A 230 kg battery rolls sideways out of a driverless truck for changing. At each end of its roller bed something must keep it in while driving, and come away by hand, without tools, once a change trolley stands there.

Heights are from the battery floor; widths from the bed's centre line.

- Two upright guides, 10 thick, have their inner faces at ±133. Each has a slot 11 wide, open at the top (75) and closed at 25.
- The slots begin 2 mm beyond the battery's end.
- The doorway outside is 304 wide.
- The battery's solid end begins at height 55. A bought knob with an M8 × 20 stud must press on it at height 70 to take up the play.
- Sideways force: half the battery's weight, 1.1 kN.
- 600 a year.

The slots suggest a gate that drops in from above and is held by its own weight. It is one flat plate of S235, laser-cut, with a single drilled and tapped hole.

Ten millimetres of thickness fits the 11 mm slots with room for paint. The plate is 300 wide, so it reaches through both guides and still passes the 304 doorway. Below the slots' floor it narrows to a 264 tongue, which sits between the guides with 1 mm a side and stops the gate from wandering.

If the battery pushes through the knob at mid-span, the moment is 1,130 N × 276 mm / 4 = 78 N·m. Across the handle slot and thread, 87 mm of height remain, and the stress is about 54 MPa.

The 110 × 30 handle slot does not take a gloved hand: the battery's end stands 3 mm behind the gate, so fingers reach only 13 mm in. The gate is lifted by its knob instead, whose star is 50 across and stands about 20 mm off the plate; at 2.6 kg that is easy. The M8 thread lies at height 70, opposite the battery's solid end.

The part in FreeCAD (millimetres):

```python
"""Battery retainer. A gate that is lifted out by hand once the change trolley stands at the door.
z = 0 is the floor of the guides' slots, 25 above the battery floor."""

import math
import FreeCAD as App
import Part
from FreeCAD import Vector

BATTERY_Y0 = 510
BATTERY_Y1 = 770
BATTERY_PLAY = 3  # to each guide and retainer
BED_HALF = (BATTERY_Y1 - BATTERY_Y0) / 2 + BATTERY_PLAY
RETAINER_T = 10
BATTERY_GUIDE_T = 10
RETAINER_H = 110
CLAMP_AT = (0, 45)


def shape(*corners):
    """A closed outline through corners (y, z), or (y, z, radius) where it is rounded."""
    points = [Vector(0, c[0], c[1]) for c in corners]
    spans, arcs = [], []
    for i, c in enumerate(corners):
        p = points[i]
        if len(c) < 3:
            spans.append((p, p))
            arcs.append(None)
            continue
        radius = c[2]
        back = (points[i - 1] - p).normalize()
        ahead = (points[(i + 1) % len(points)] - p).normalize()
        inward = (back + ahead).normalize()
        angle = back.getAngle(ahead) / 2
        start = p + back * (radius / math.tan(angle))
        end = p + ahead * (radius / math.tan(angle))
        middle = p + inward * (radius / math.sin(angle) - radius)
        spans.append((start, end))
        arcs.append(Part.Arc(start, middle, end).toShape())

    edges = []
    for i, arc in enumerate(arcs):
        if arc:
            edges.append(arc)
        edges.append(Part.LineSegment(spans[i][1], spans[(i + 1) % len(spans)][0]).toShape())
    return Part.Face(Part.Wire(edges))


def pane(u0, u1, v0, v1, radius):
    return shape(*[(u, v, radius) for u, v in ((u0, v0), (u1, v0), (u1, v1), (u0, v1))])


def symmetric(*right):
    """The outline whose right half runs up through these corners."""
    return shape(*right, *[(-c[0], *c[1:]) for c in reversed(right)])


half, notch = BED_HALF + BATTERY_GUIDE_T + 7, BED_HALF - 1
through = Vector(RETAINER_T, 0, 0)
gate = symmetric((notch, -15, 5), (notch, 0), (half, 0), (half, RETAINER_H, 10)).extrude(through)
gate = gate.cut(pane(-55, 55, RETAINER_H - 48, RETAINER_H - 18, 14).extrude(through))
gate = gate.cut(Part.makeCylinder(8 / 2, RETAINER_T, Vector(0, *CLAMP_AT), Vector(1, 0, 0)))

result = gate
Part.show(result)
```
